We need 30,000 caps a year that let children press a small push switch through the lid of a toy's controller. Above the circuit board, the switch body is 6 × 6 mm and ends at 3.5 mm; its 3.5 mm round plunger ends at 7.0 mm and sinks 0.25 mm when pressed. The lid lies from 6.9 to 8.5 mm, with a 6.9 mm round window centred on the plunger. The cap goes onto the plunger before the lid closes. It must not rub in the window, bottom on the switch body or come out when a child picks at it.

The 6.9 mm window takes a 6 mm cap with 0.45 mm all round, enough for the errors of board and lid. The top stands 1.5 mm above the lid, easy to find by touch yet hard to grip, and its edge is rounded by 0.8 mm.

A flange of 8.4 mm stays under the lid and laps the window by 0.75 mm all round, so the cap can't be picked out. It stops 0.3 mm below the lid. The cap's underside is 0.7 mm above the switch body, nearly three times the travel, so the switch's own stop is always reached first.

The socket is 3.45 mm for a light press on the plunger and 2.8 mm deep. A narrower 2.7 mm hole above cores the middle and leaves a 1.6 mm top. The ABS moulding parts on its underside, where a single pin forms both holes.

CAD program (build123d, mm):

```python
"""Button cap. z = 0 is its underside, which sits BUTTON_Z above the circuit board."""

import math
from build123d import *

DRAFT = 1
WALL = 1.6
PLUNGER = 3.5
PLUNGER_TOP = 7
BUTTON, BUTTON_HEIGHT, BUTTON_Z = 6, 5.8, 4.2
CAP_FLANGE = 1.2
CAP_FLANGE_Z = 6.6
LOW = (Align.CENTER, Align.CENTER, Align.MIN)


def add_post(places, diameter, z0, z1, taper=DRAFT, mode=Mode.ADD):
    """Round bosses or holes from z0 to z1, narrowing toward z1."""
    height = abs(z1 - z0)
    with Locations(*[Plane((x, y, z0), (1, 0, 0), (0, 0, z1 - z0)) for x, y in places]):
        if taper:
            Cone(diameter / 2, diameter / 2 - height * math.tan(math.radians(taper)), height, align=LOW, mode=mode)
        else:
            Cylinder(diameter / 2, height, align=LOW, mode=mode)


def cut_holes(places, diameter, z0, z1):
    with Locations(*[(x, y, (z0 + z1) / 2) for x, y in places]):
        Cylinder(diameter / 2, abs(z1 - z0), mode=Mode.SUBTRACT)


with BuildPart() as part:
    add_post([(0, 0)], BUTTON, 0, BUTTON_HEIGHT, taper=DRAFT)
    fillet(part.faces().sort_by(Axis.Z)[-1].edges(), 0.8)
    add_post([(0, 0)], BUTTON + 2 * CAP_FLANGE, 0, CAP_FLANGE_Z - BUTTON_Z)
    cut_holes([(0, 0)], PLUNGER - 0.05, 0, PLUNGER_TOP - BUTTON_Z)
    cut_holes([(0, 0)], PLUNGER - 0.8, 0, BUTTON_HEIGHT - WALL)

result = part.part
```
